A three-wheeled sweeping robot steers with its front wheel. The wheel's bearing housing comes up through the chassis floor, which is 5 mm sheet and too weak to hold it alone. Design the piece that stiffens the floor there.

- Datum: the steering axis, at the floor's top face.
- Two 40 mm square cross tubes stand on the floor, their near faces 80 mm ahead of the axis and 95 mm behind it.
- The housing is 100 mm across where it passes. Its flange lies under the floor, with six M10 screws from below on a 126 mm circle, the first 30° off the fore-and-aft line. They reach 13 mm above the floor.
- Load: 3.3 kN upward and 3.3 kN aft, at a wheel axle 265 mm below the datum.
- Nothing else stands within 90 mm to either side.
- The chassis is welded steel, used outdoors.
- 200 a year.

The aft load at the axle makes 3,300 × 0.265 = 875 N m at the floor. Two of the six screws lie on the line about which it tilts, and the other four stand 63 × cos 30° = 54.6 mm from it, so the worst pull 875 / (4 × 0.0546) = 4.0 kN each. Thread in 5 mm sheet is half a diameter, so the plate has to be the nut: 12 mm of S235 gives 1.2 diameters and uses the screws' full reach.

I make it 175 mm long, to fill the gap between the cross tubes. Welded to both and to the floor, it passes the moment into the tubes and doesn't bend the sheet. At 160 mm wide it leaves 17 mm from the outermost screw's centre to the edge.

The middle hole is 100.5 mm, a quarter of a millimetre clear all round the housing. The flat blank is laser-cut, and the six holes are drilled and tapped M10. It is powder-coated with the chassis.

The part in FreeCAD (millimetres):

```python
"""Head plate. The steering axis stands at x = -535, y = 0; z = 0 is the floor's top face, and x runs aft."""

import math
import FreeCAD as App
import Part
from FreeCAD import Vector

TUBE = 40
CROSS_X = (-635, -420, 646)
STEER_X = -535
HEAD_D = 100
HEAD_FLANGE = (150, 12)
HEAD_PCD = 126


def sin(degrees):
    return math.sin(math.radians(degrees))


def cos(degrees):
    return math.cos(math.radians(degrees))


def polar(radius, degrees, about=(0, 0)):
    return about[0] + radius * cos(degrees), about[1] + radius * sin(degrees)


def slab(x0, x1, y0, y1, thickness, *drilling):
    """A flat piece; each drilling is (points, diameter)."""
    plate = Part.makeBox(x1 - x0, y1 - y0, thickness, Vector(x0, y0, 0))
    drills = [Part.makeCylinder(d / 2, thickness + 2, Vector(x, y, -1)) for points, d in drilling for x, y in points]
    return plate.cut(drills)


HEAD_SCREWS = [polar(HEAD_PCD / 2, 30 + 60 * k, (STEER_X, 0)) for k in range(6)]

result = slab(CROSS_X[0] + TUBE / 2, CROSS_X[1] - TUBE / 2, -80, 80, HEAD_FLANGE[1], ([(STEER_X, 0)], HEAD_D + 0.5), (HEAD_SCREWS, 10))
Part.show(result)
```
